A combat robot's electronics box needs a top that comes off for every battery change.

Datum: wheel axis, x rearward, y from the middle.
- The box's rim is flat, from x −57 to 54.5 and y ±76. Its 2.3 mm pilots, 7 mm deep, suit No. 4 screws. They lie at y ±23.2 and ±69.65 for x −51.5 and 49, and at y ±69.65 for x −18 and 15.5.
- The robot also drives upside down: nothing may stand more than 10 mm above the rim.
- A foam pad, 18 × 16 mm, bonded underneath at x 33, y 0, holds down the battery, which can push up with 69 N. Two more such pads, at x 0, y 55 and at x −33, y 23, hold down plugs.
- Let warm air out through at least 400 mm² in the rear half, with no opening wider than 4 mm.
- Mass at most 50 g.
- Knocks, scraping on steel floors.
- 200 a year.

A flat cover with holes is quickest to cut from sheet. I rout it from 2.4 mm ABS, which bends under a knock where a brittle sheet would crack. It weighs about 41 g.

All twelve pilots are used, so the lid also braces the box. The countersinks are 6 mm across and 1.7 mm deep, which leaves 0.7 mm of straight hole under each. A 5.5 mm head then lies 0.3 mm below the surface and doesn't scrape when the robot is upside down.

Ten slots, 15.5 × 3.2 mm, give 474 mm². They stand at 45° in two mirrored groups, 10 mm apart, with 3.9 mm of sheet between neighbours. The groups begin about 9 mm from the middle, which leaves the foam pad a whole surface to bond to, and they end inside the box's side walls.

The part in OpenSCAD (millimetres):

```openscad
// Lid.

$fn = 96;

FRAME_W = 152;
RAIL_T = 12.7;
WALL_T = 11;
FRONT_X = -57;  // outer faces of the front and rear wall
REAR_X = 54.5;
PLATE_T = 2.4;  // lid, of 3/32 in sheet
PLATE_CORNER = 1;
RAIL_Y = (FRAME_W - RAIL_T) / 2;
HEAD_ANGLE = 82;  // of all inch countersunk heads
LID_CLEAR = 3.1;
LID_SINK = 6;
LID_ROWS = 4;
LID_X = [for (i = [0 : LID_ROWS - 1]) FRONT_X + WALL_T / 2 + i * (REAR_X - FRONT_X - WALL_T) / (LID_ROWS - 1)];
LID_Y = [for (i = [0 : LID_ROWS - 1]) -RAIL_Y + i * 2 * RAIL_Y / (LID_ROWS - 1)];
LID_HOLES = [
    for (i = [0 : LID_ROWS - 1], j = [0 : LID_ROWS - 1])
        if (i == 0 || i == LID_ROWS - 1 || j == 0 || j == LID_ROWS - 1)
            [LID_X[i], LID_Y[j]]
];
VENT_X = 32.7;
VENT_Y = 14.8;
VENT_PITCH = 10;
VENT_COUNT = 5;
VENT_L = 15.5;
VENT_W = 3.2;
VENT_ANGLE = 45;
eps = 0.01;

module slot(length, width) {
    hull()
        for (side = [-1, 1])
            translate([side * (length - width) / 2, 0])
                circle(d = width);
}

module outline() {
    offset(r = PLATE_CORNER)
        offset(delta = -PLATE_CORNER)
            translate([FRONT_X, -FRAME_W / 2])
                square([REAR_X - FRONT_X, FRAME_W]);
}

module vents() {
    for (side = [-1, 1], i = [0 : VENT_COUNT - 1])
        translate([VENT_X, side * (VENT_Y + i * VENT_PITCH)])
            rotate(side * VENT_ANGLE)
                slot(VENT_L, VENT_W);
}

// Through hole with its countersink opening at the top of the plate
module countersunk_hole() {
    slope = tan(HEAD_ANGLE / 2);
    sink_depth = (LID_SINK - LID_CLEAR) / 2 / slope;
    rotate_extrude()
        polygon([
            [0, -eps],
            [LID_CLEAR / 2, -eps],
            [LID_CLEAR / 2, PLATE_T - sink_depth],
            [LID_SINK / 2 + eps * slope, PLATE_T + eps],
            [0, PLATE_T + eps]
        ]);
}

difference() {
    linear_extrude(height = PLATE_T)
        difference() {
            outline();
            vents();
        }
    for (p = LID_HOLES)
        translate(p)
            countersunk_hole();
}
```
